In a robot's wrist, a mitre gear and a spur gear have to turn as one, on a common shaft in two ball bearings. From the point where the mitre pair's axes cross, the mitre gear's hub ends at 46 mm, the 10 mm wide bearings (bore 17, outside 35) start at 46 and 104 mm, and the spur gear stands from 114 to 132 mm. Both gears have a 17 mm bore with a 5 mm keyway, and the mitre gear has a set screw. A cover leaves room up to 138 mm, and the other end must stay 20 mm clear of the crossing point. The shaft carries up to 20 N·m, runs at up to 4,800 rpm in either direction, and lies in oil. Each robot has three, so 3,000 are needed a year.

Torque is mild here: 20 N·m on 17 mm gives 21 MPa of shear. The keys decide more. Each passes 2.4 kN over about 22 mm² of flank, or 108 MPa, and reverses at every change of direction, so the shaft is tempered 42CrMo4.

Between the bearings a 21 mm collar runs from 56 to 104 mm. It spaces both inner rings and gives each a 2 mm shoulder. It is also the size of the bright bar, so only the two ends are turned. They are 17.01 mm: tight in the bearings, and still a push fit for the gears.

Keyways 16 mm long and 3 mm deep are milled at 35 and 123 mm, under the middle of each hub. A circlip groove at 132 mm holds the spur gear against its bearing. The shaft runs from 24 to 136 mm, which leaves 2 mm under the cover and room beyond the groove to carry the clip's load.

The model, in build123d:

```python
"""Bevel shaft."""

from functools import cache
from math import hypot
from typing import NamedTuple
from build123d import *

class Lead(float):
    """A z in a step table at which a seal slides on: the edge there has a long, shallow lead-in."""


class Gear(NamedTuple):
    module: float
    teeth: int
    start: float
    end: float

    @property
    def radius(self):
        return self.module * self.teeth / 2

    @property
    def tip(self):
        return self.module * (self.teeth + 2)


class Motor(NamedTuple):
    square: float
    shield: float
    corner: float
    notch: float
    flange: float
    spigot: float
    circle: float
    screw: int
    stator: float
    rotor: float
    housing: float
    cover: float
    cap: float
    bearing: tuple
    shaft: tuple
    power_socket: float


FOREARM = 1100
EDGE = 0.5  # chamfer of turned edges
LEAD_IN = (1.2, 4.5)  # depth and length: 15 degrees
SLIP = 0.04
PRESS = 0.02
SMALL_KEY = (5, 5, 16, 3, 2.3, 0.3)
CIRCLIP = {17: (16.2, 1), 28: (26.6, 1.5), 30: (28.6, 1.5)}  # DIN 471: groove, thickness
GROOVE_PLAY = 0.1
SHAFT_BEARING = (17, 35, 10)
TUBE_BEARING = (30, 72, 19)
NEEDLE_CUP = (17, 23, 12)
TAIL_BEARING = (30, 42, 7)
PINION_SEAL = (20, 30, 7)
WRIST_MOTOR = Motor(130, 112, 168, 41, 12, 110, 145, 8, 108, 66, 160, 220, 248, (25, 52, 15), (8, (20, 32)), 23)
ARM_REAR = -190
ARM_FRONT = 592
MOTOR_PITCH = 136
A4_FACE = -335
HOUSING_REAR = ARM_FRONT - FOREARM
GEAR_ROOM_FLOOR = -464
ROLL_WHEEL, TUBE_GEAR, WRIST_GEAR = Gear(2, 34, -33, -17), Gear(2, 34, 2, 18), Gear(2, 22, 4, 20)
INPUT_OFFSET = ROLL_WHEEL.radius + WRIST_GEAR.radius
SHAFT_D, HUB_D, COLLAR_D, TUBE_SEAT_D = 17, 25, 21, 28
SHAFT_SEAT = SHAFT_D + PRESS / 2  # k5: tight in a bearing, a transition fit in a keyed hub
WRIST_PINION = (-26, (HUB_D, -24), (30, WRIST_GEAR.start), (WRIST_GEAR.tip, WRIST_GEAR.end), (HUB_D, 26))
PINION_X = GEAR_ROOM_FLOOR - WRIST_PINION[0]
PINION_SHAFT = (-529, (SHAFT_SEAT, HOUSING_REAR + SHAFT_BEARING[2]), (PINION_SEAL[0], GEAR_ROOM_FLOOR - SHAFT_BEARING[2]), (SHAFT_SEAT, -408))
SLEEVE_KEY_X = HOUSING_REAR - 11
JOINT_CENTRE = 38
END_FLOAT = 3  # of the rear yoke on the motor's spline
YOKE_LIFT = WRIST_MOTOR.shaft[0] + END_FLOAT
STRAIGHT_SPAN = ARM_FRONT - ARM_REAR - YOKE_LIFT - 2 * JOINT_CENTRE  # between the two joints' centres
SLANTED_SPAN = hypot(STRAIGHT_SPAN, MOTOR_PITCH - INPUT_OFFSET)
DRIVE_SHAFT_D, DRIVE_SHAFT_END, DRIVE_SHAFT_KEY = 28, 16, 27  # whirls at 7,000 rpm; it runs at up to 4,800
STRAIGHT_SHAFT, SLANTED_SHAFT = ((DRIVE_SHAFT_END, (SHAFT_SEAT, JOINT_CENTRE), (DRIVE_SHAFT_D, span - JOINT_CENTRE), (SHAFT_SEAT, span - DRIVE_SHAFT_END)) for span in (STRAIGHT_SPAN, SLANTED_SPAN))
MITRE_BACK = 46
MITRE_KEY = 35
CHEEK_SEAT = 89
GEAR_SEAT = 114
CHEEK_PINION, IDLER, CHEEK_WHEEL = Gear(2, 34, 2, 18), Gear(2, 39, 2, 18), Gear(2, 60, 2, 18)
GEAR_END = GEAR_SEAT + CHEEK_WHEEL.end
GEAR_KEY = (GEAR_SEAT + GEAR_END) / 2
IDLER_X = [-CHEEK_WHEEL.radius - k * IDLER.radius for k in (1, 3)]
FLANGE_APEX, BEND_APEX = (x - IDLER.radius - CHEEK_PINION.radius for x in IDLER_X)
BEARING_STATIONS = (MITRE_BACK, GEAR_SEAT - SHAFT_BEARING[2])
BEVEL_SHAFT = (24, (SHAFT_SEAT, MITRE_BACK + SHAFT_BEARING[2]), (COLLAR_D, BEARING_STATIONS[1]), (SHAFT_SEAT, GEAR_END + 4))
FLANGE_SHAFT, FLANGE_SHAFT_KEY = (*BEVEL_SHAFT[:3], (SHAFT_SEAT, 124), (SHAFT_D - SLIP, 180)), 166
BEND_SHAFT, BEND_SHAFT_KEY, BEND_SHAFT_CLIP = (34, (SHAFT_SEAT, CHEEK_SEAT - 2), (COLLAR_D, GEAR_SEAT), (SHAFT_SEAT, GEAR_END + 4)), 70, 38
TUBE_BEARING_X, TUBE_WHEEL_X, TUBE_NOSE = A4_FACE + TUBE_BEARING[2], -440, -236
BEND_TUBE = (-462, (TUBE_SEAT_D - SLIP, TUBE_WHEEL_X), (TAIL_BEARING[0] - PRESS, -341), (TUBE_BEARING[0] + PRESS / 2, TUBE_BEARING_X), (36, BEND_APEX - MITRE_BACK),
             (TUBE_SEAT_D + PRESS, -273), (27.5, TUBE_NOSE))
BEND_TUBE_BORE = (-462, (18, TUBE_NOSE - NEEDLE_CUP[2]), (NEEDLE_CUP[1] - 2 * PRESS, TUBE_NOSE))
TUBE_KEYS = (TUBE_WHEEL_X - 9, BEND_APEX - MITRE_KEY)
INNER_SHAFT = (-529, (SHAFT_SEAT, FLANGE_APEX - 24))
INNER_KEYS = (SLEEVE_KEY_X, FLANGE_APEX - MITRE_KEY)


def outline(corners):
    """A polygon; a corner with a third number is rounded to that radius."""
    with BuildSketch() as sketch:
        with BuildLine():
            Polyline([c[:2] for c in corners], close=True)
        make_face()
        for x, y, radius in (c for c in corners if len(c) == 3):
            fillet(sketch.vertices().sort_by_distance((x, y, 0))[0], radius)
    return sketch.sketch.face()


def step_line(steps, inside=False, open_ends=(True, True)):
    """(radius, z) along a step table, with a chamfer on each edge that stands out."""
    sign, line, start = (-1 if inside else 1), [], steps[0]
    radii = [d / 2 for d, _ in steps[1:]]
    for k, (r, (_, end)) in enumerate(zip(radii, steps[1:])):
        (first, first_run), (last, last_run) = (LEAD_IN if isinstance(z, Lead) else (EDGE, EDGE) for z in (start, end))
        before = min(first, sign * (r - radii[k - 1])) if k else first * open_ends[0]
        after = min(last, sign * (r - radii[k + 1])) if k + 1 < len(radii) else last * open_ends[1]
        line += [(r - sign * before, start), (r, start + first_run)] if before > 0 else [(r, start)]
        line += [(r, end - last_run), (r - sign * after, end)] if after > 0 else [(r, end)]
        start = end
    return [p for p, q in zip(line, [None] + line) if q is None or hypot(p[0] - q[0], p[1] - q[1]) > 1e-6]


def turn(steps, *bores):
    """Revolves a step table in the part that is being built, and takes its bores out."""
    start, end = steps[0], steps[-1][1]
    revolve(Plane.XZ * outline([(0, start), *step_line(steps), (0, end)]), Axis.Z)
    for bore in bores:
        line = step_line(bore, True, (bore[0] <= start, bore[-1][1] >= end))
        revolve(Plane.XZ * outline([(0, bore[0]), *line, (0, bore[-1][1])]), Axis.Z, mode=Mode.SUBTRACT)


def key_seats(d, *stations, key=SMALL_KEY):
    """Closed keyways on the +x side of a shaft."""
    width, height, length, depth = key[:4]
    with BuildSketch() as slot:
        SlotOverall(length, width, rotation=90)
    for z in stations:
        extrude(Plane.YZ.offset(round(d) / 2 - depth) * Pos(0, z) * slot.sketch, height, mode=Mode.SUBTRACT)


def circlip_groove(d, face, way=1):
    """Diameter, start and end of the groove for a circlip that lies against a face."""
    return (CIRCLIP[d][0], *sorted((face, face + way * (CIRCLIP[d][1] + GROOVE_PLAY))))


def groove(d, start, end):
    revolve(Plane.XZ * outline([(d / 2, start), (d, start), (d, end), (d / 2, end)]), Axis.Z, mode=Mode.SUBTRACT)


class Shaft(NamedTuple):
    """A step table, the diameter and stations of its keys, its circlip grooves, and its bores."""

    steps: tuple
    key_d: float
    keys: tuple
    grooves: tuple = ()
    bores: tuple = ()


WHEEL_GROOVE = circlip_groove(SHAFT_D, GEAR_END)
SHAFTS = {
    "Straight drive shaft": Shaft(STRAIGHT_SHAFT, SHAFT_D, (DRIVE_SHAFT_KEY, STRAIGHT_SPAN - DRIVE_SHAFT_KEY)),
    "Slanted drive shaft": Shaft(SLANTED_SHAFT, SHAFT_D, (DRIVE_SHAFT_KEY, SLANTED_SPAN - DRIVE_SHAFT_KEY)),
    "Pinion shaft": Shaft(PINION_SHAFT, SHAFT_D, (SLEEVE_KEY_X, PINION_X), (circlip_groove(SHAFT_D, PINION_X + WRIST_PINION[-1][1]),)),
    "Bend tube": Shaft(BEND_TUBE, TUBE_SEAT_D, TUBE_KEYS, (circlip_groove(TUBE_SEAT_D, TUBE_WHEEL_X - TUBE_GEAR.end, -1), circlip_groove(TUBE_BEARING[0], A4_FACE, -1)), (BEND_TUBE_BORE,)),
    "Inner shaft": Shaft(INNER_SHAFT, SHAFT_D, INNER_KEYS, (circlip_groove(SHAFT_D, FLANGE_APEX - MITRE_BACK, -1), circlip_groove(SHAFT_D, GEAR_ROOM_FLOOR))),
    "Bevel shaft": Shaft(BEVEL_SHAFT, SHAFT_D, (MITRE_KEY, GEAR_KEY), (WHEEL_GROOVE,)),
    "Flange shaft": Shaft(FLANGE_SHAFT, SHAFT_D, (MITRE_KEY, FLANGE_SHAFT_KEY), (circlip_groove(SHAFT_D, GEAR_SEAT),)),
    "Bend shaft": Shaft(BEND_SHAFT, SHAFT_D, (BEND_SHAFT_KEY, GEAR_KEY), (WHEEL_GROOVE, circlip_groove(SHAFT_D, BEND_SHAFT_CLIP, -1))),
}


@cache
def keyed_shaft(name):
    sizes = SHAFTS[name]
    with BuildPart() as shaft:
        turn(sizes.steps, *sizes.bores)
        for clip in sizes.grooves:
            groove(*clip)
        key_seats(sizes.key_d, *sizes.keys)
    return shaft.part


result = keyed_shaft('Bevel shaft')
```
